Datum: the joint plane with the opposite flange, z = 0, with +z toward the hub's shaft.

- Job: take torque from a toothed hub to the opposite flange, and hold grease.
- Hub teeth: 60, module 2.5, 20°, each 0.3 mm thin at its middle, 20 mm wide, with flanks crowned to a 200 mm radius. Tips lie on a 154.92 h6 sphere centred at z = 30.
- The hub tilts 1.5° and floats 2.5 mm either way, both at once.
- Behind its teeth the hub is 140 mm across and carries a 140 x 7 O-ring, to be housed here.
- Opposite flange: part of a second sleeve, with the same teeth, on a second hub like the first. It is 204 mm across, with a 165 H7 recess down to z = -5.5. An O-ring round its mouth needs a flat face out to 172 mm.
- Twelve fitted bolts, shank 9 mm, on a 190 mm circle, the first at 0°. Shanks end at z = 11.
- Grease enters from the rim through two openings for M8x1 taper plugs.
- Torque: 8 kN m. Dust, splashed water, -20 to 80 °C.
- 2,000 a year.

The teeth slide under load, so the sleeve is 42CrMo4, turned from a tempered ring, with shaped and nitrided teeth.

- **Teeth.** Roots at 155 H8 ride on the hub's sphere. Full-height teeth run from z = 12 to 41, and a 4 mm relief behind them frees the cutter. At 7 kN m I estimate a lasting load only up to about 0.75° of tilt. The worst tooth's load grows from the mean at no tilt to 4.5 times the mean at 1.5°, so at 8 kN m the limit is only about 0.6°, to be tested. That misses the 1.5° asked: to last at full torque and full tilt, the hubs and both sleeves must get larger teeth on a larger pitch circle. Until then, lasting tilt at 8 kN m must stay below the tested limit.
- **Lip.** Float and tilt bring the hub's teeth to z = 44.5, so the lip starts at 45. Its 142.5 mm bore clears the hub by 1.25 mm; tilt uses at most about 1 mm, with the sleeves drifted to one lip.
- **Seal groove.** 151.5 mm across, it squeezes the cord 18%.
- **Barrel.** 170 mm outside over 155 mm tooth roots, it sees about 27 N/mm² of shear at 8 kN m.
- **Flange.** 14 mm thick, so the 11 mm of shank ends inside it and the nut clamps. Holes are reamed with the opposite flange.
- **Spigot.** 164.96 h7 and 5 mm long, it stops 0.5 mm short of the recess floor.
- **Ports.** At 135° and 315°, midway between bolts, they open ahead of the teeth.

The model, in CadQuery:

```python
"""Spigot sleeve."""

from math import acos, cos, degrees, pi, radians, sin, sqrt, tan
import cadquery as cq

BREAK = 0.5
DEBURR = 0.3
CORNER_R = 0.5
FLOAT = 2.5
SWING = 2.5  # room for the ends of the hub's teeth, which move 2.0 along the axis at full tilt
MODULE, TEETH, PRESSURE_ANGLE = 2.5, 60, 20  # in all four rings
MESH_Z, TOOTH_W = 30, 20  # flange joint to the middle of each hub's teeth, and their width: narrow, to float and tilt at once
BACKLASH = 0.6  # room to tilt, half off the hub's teeth and half off the sleeve's
SLEEVE_ROOT_R = 0.3
ROOT_RELIEF = 0.5  # the sleeve's flanks stand back over this depth, so that the edges of the hub's tips run free
PITCH_D = MODULE * TEETH
SLEEVE_TIP_D = PITCH_D - 1.6 * MODULE
CENTRING_D = PITCH_D + 2 * MODULE  # H8: the sleeve's roots, which ride on the hub's tips
HUB_D = 140
FLANGE_D, FLANGE_T = 204, 14
SLEEVE_D, SLEEVE_L, SLEEVE_CHAMFER, CAVITY_D = 170, 59, 1.5, 156
BOLTS, BOLT_CIRCLE, HOLE_D = 12, 190, 9  # reamed H8 for fitted bolts, which are tightened to 18 N m
LIP_D = HUB_D + 2.5  # room for the hub to tilt
LIP_Z = MESH_Z + TOOTH_W / 2 + FLOAT + SWING  # the lip stops the hub's teeth
STOP_T = 2.5  # the lip's wall between those teeth and the seal
TEETH_FROM, TEETH_LEAD = 10, 2  # the inner teeth start with a lead-in
RELIEF_W = 4  # the tooth cutters run out before the lip
GROOVE_D, GROOVE_W = 151.5, 9.5  # H8: the seal is squeezed 18%, to stay on the tilted hub wherever the sleeves float
SEAL_Z = LIP_Z + STOP_T + GROOVE_W / 2
SPIGOT_D = 165
SPIGOT_L = 5
SPIGOT_PLAY = 0.04
PORT_ANGLE, PORT_Z = 135, FLANGE_T / 2  # two opposite grease ports between the bolts
PORT_THREAD, PORT_DEPTH = 11, 14  # M8x1 for DIN 906 plugs
PASSAGE_D, PASSAGE_L = 4, (FLANGE_D - CAVITY_D) / 2 + 1
PLUG_D = 8
PLUG_PITCH = 1


def polar(r, angle):
    return r * cos(radians(angle)), r * sin(radians(angle))


def half_tooth(r, thinned):
    """Half the angle that an involute tooth spans at radius r."""
    pressure = radians(PRESSURE_ANGLE)
    here = acos(PITCH_D / 2 * cos(pressure) / r)
    return degrees((pi * MODULE / 2 - thinned) / PITCH_D + tan(pressure) - pressure - tan(here) + here)


def inner_teeth(length):
    """The room between the sleeve's teeth."""
    flank = [(r, half_tooth(r, -BACKLASH / 2)) for r in (SLEEVE_TIP_D / 2 - 0.5, PITCH_D / 2, CENTRING_D / 2 - ROOT_RELIEF)]
    left, right = ([polar(r, side * angle) for r, angle in flank] for side in (1, -1))
    corners = [(sqrt(CENTRING_D**2 / 4 - y**2), y) for _, y in (left[-1], right[-1])]
    gap = (
        cq.Workplane("XY")
        .moveTo(*left[0])
        .threePointArc(left[1], left[2])
        .lineTo(*corners[0])
        .threePointArc((CENTRING_D / 2, 0), corners[1])
        .lineTo(*right[2])
        .threePointArc(right[1], right[0])
        .close()
        .extrude(length)
        .edges("|Z")
        .edges(">X")
        .fillet(SLEEVE_ROOT_R)
        .val()
    )
    return cq.Workplane("XY").polarArray(0, 0, 360, TEETH).eachpoint(lambda place: gap.moved(place))


def grease_port():
    """From the flange's rim at +x inward: thread, tapping hole with the point of a 118 degree drill, passage."""
    plug, drill, passage = PLUG_D / 2, (PLUG_D - PLUG_PITCH) / 2, PASSAGE_D / 2
    point = (drill - passage) / tan(radians(118 / 2))
    return (
        cq.Workplane("XY", origin=(FLANGE_D / 2, 0, PORT_Z))
        .polyline([(0, 0), (0, plug), (-PORT_THREAD, plug), (-PORT_THREAD, drill), (-PORT_DEPTH, drill),
                   (-PORT_DEPTH - point, passage), (-PASSAGE_L, passage), (-PASSAGE_L, 0)])
        .close()
        .revolve(360, (0, 0, 0), (1, 0, 0))
    )


spigot = (SPIGOT_D - SPIGOT_PLAY) / 2
rim, wall, cavity, tip, lip, groove = (d / 2 for d in (FLANGE_D, SLEEVE_D, CAVITY_D, SLEEVE_TIP_D, LIP_D, GROOVE_D))
relief, seal_from, seal_to = LIP_Z - RELIEF_W, SEAL_Z - GROOVE_W / 2, SEAL_Z + GROOVE_W / 2
joint = [(spigot, 0), (spigot, BREAK - SPIGOT_L), (spigot - BREAK, -SPIGOT_L), (cavity, -SPIGOT_L)]
band = [(cavity, TEETH_FROM), (tip, TEETH_FROM + TEETH_LEAD), (tip, relief), (cavity, relief), (cavity, LIP_Z)]
grooved_lip = [(lip + BREAK, LIP_Z), (lip, LIP_Z + BREAK), (lip, seal_from - DEBURR), (lip + DEBURR, seal_from), (groove, seal_from),
               (groove, seal_to), (lip + DEBURR, seal_to), (lip, seal_to + DEBURR), (lip, SLEEVE_L - BREAK), (lip + BREAK, SLEEVE_L)]
outside = [(wall - SLEEVE_CHAMFER, SLEEVE_L), (wall, SLEEVE_L - SLEEVE_CHAMFER), (wall, FLANGE_T),
           (rim - BREAK, FLANGE_T), (rim, FLANGE_T - BREAK), (rim, DEBURR), (rim - DEBURR, 0)]

part = (
    cq.Workplane("XZ")
    .polyline(joint + band + grooved_lip + outside)
    .close()
    .revolve(360, (0, 0, 0), (0, 1, 0))
    .edges(cq.selectors.BoxSelector((-wall - 1, -wall - 1, FLANGE_T - 1), (wall + 1, wall + 1, FLANGE_T + 1), boundingbox=True))
    .fillet(CORNER_R)
    .cut(inner_teeth(relief))
)

# bolt holes, from the back of the flange
part = (
    part.copyWorkplane(cq.Workplane("XY", origin=(0, 0, FLANGE_T)))
    .polarArray(BOLT_CIRCLE / 2, 0, 360, BOLTS)
    .hole(HOLE_D)
)

for side in (0, 180):
    part = part.cut(grease_port().rotate((0, 0, 0), (0, 0, 1), PORT_ANGLE + side))

result = part
```
